- Last pin fitted when a deck is joined to its leg. It is the axis of the upper fork, and it locks a larger pin that it passes through.
- Datum: outer face of the first fork ear.
- The fork is 56.1 mm over its ears. Each ear is 11 mm thick and has a lined bush of 10 mm bore, 12 mm long with the 1 mm flange that lies against the ear's inner face.
- Between them sits a 32 mm block with a 10 mm reamed hole, its mouth chamfered by 0.5 mm. The larger pin inside it is 16 mm across and has a 10.2 mm cross hole.
- The fork swings 20° each way on the pin.
- Load: 7.7 kN across the pin, shared by the two ears.
- It must go in from one side and come out with ordinary hand tools.
- 150 a year, dusty hall.

Lined bushes ask for a hard, ground shaft, so the pin is turned from 16MnCr5, case-hardened and ground to 9.96 mm.

Each ear passes on half the load, 10.3 mm from the middle of the block's grip on that side. That is 3.9 kN × 10.3 mm = 40 N m, or about 410 MPa: a soft mild-steel pin would bend, while this steel's hardened core stands it.

A head 15 mm across and 3 mm thick stops the pin at one ear. A groove for a standard 10 mm circlip starts 56.4 mm from the head, so the clip snaps in just beyond the second ear with 0.3 mm to spare. Another 2.5 mm of pin backs the groove. Under the head a small rounded run-out lets the grinding wheel finish the full bearing length and leaves no sharp corner.

The part in build123d (millimetres):

```python
"""Small pin."""

from build123d import *

LEAD_IN = 0.5
RUN_PLAY = 0.04
ROOT_R = 0.5
YOKE_GAP = 34.1
YOKE_EAR_T = 11
YOKE_W = YOKE_GAP + 2 * YOKE_EAR_T
SMALL_BUSH = (10, 12, 12, 18)
SMALL_PIN_HEAD, SMALL_PIN_HEAD_T, CLIP_GROOVE, CLIP_W, SMALL_PIN_END = 15, 3, 9.6, 1.1, 2.5  # DIN 471 groove
CLIP_AT = YOKE_W + 0.3


def stepped(start, *steps, bore=False):
    """Points (r, z) of a shaft or bore from its steps (diameter, up to z[, chamfer]), with each projecting corner chamfered."""
    way, points = -1 if bore else 1, []
    for k, (d, end, *size) in enumerate(steps):
        r, c = d / 2, size[0] if size else LEAD_IN
        low = c and (k == 0 or way * (r - steps[k - 1][0] / 2) > c)
        high = c and (k == len(steps) - 1 or way * (r - steps[k + 1][0] / 2) > c)
        points += [(r - way * c, start), (r, start + c)] if low else [(r, start)]
        points += [(r, end - c), (r - way * c, end)] if high else [(r, end)]
        start = end
    return points


def half_section(outside, inside=None):
    with BuildSketch(Plane.XZ) as section:
        Polygon(*outside, *(inside[::-1] if inside else [(0, outside[-1][1]), (0, outside[0][1])]), align=None)
    return section.sketch


def groove(d, over, z, width):
    """Takes away the ring between two diameters, from z upward."""
    add(Pos(0, 0, z) * turned(*ring(over, d, width, 0)), mode=Mode.SUBTRACT)


def turned(outside, inside=None):
    with BuildPart() as piece:
        revolve(half_section(outside, inside), Axis.Z)
    return piece.part


def ring(d, bore, length, chamfer_size=LEAD_IN):
    return stepped(0, (d, length, chamfer_size)), stepped(0, (bore, length, chamfer_size), bore=True)


SMALL_PIN = stepped(-SMALL_PIN_HEAD_T, (SMALL_PIN_HEAD, 0), (SMALL_BUSH[0] - RUN_PLAY, CLIP_AT + CLIP_W + SMALL_PIN_END))

with BuildPart() as pin:
    revolve(half_section(SMALL_PIN), Axis.Z)
    groove(CLIP_GROOVE, SMALL_PIN_HEAD, CLIP_AT, CLIP_W)
    with Locations((0, 0, ROOT_R)):  # run-out for the grinding wheel
        Torus(SMALL_BUSH[0] / 2, ROOT_R, mode=Mode.SUBTRACT)

result = pin.part
```
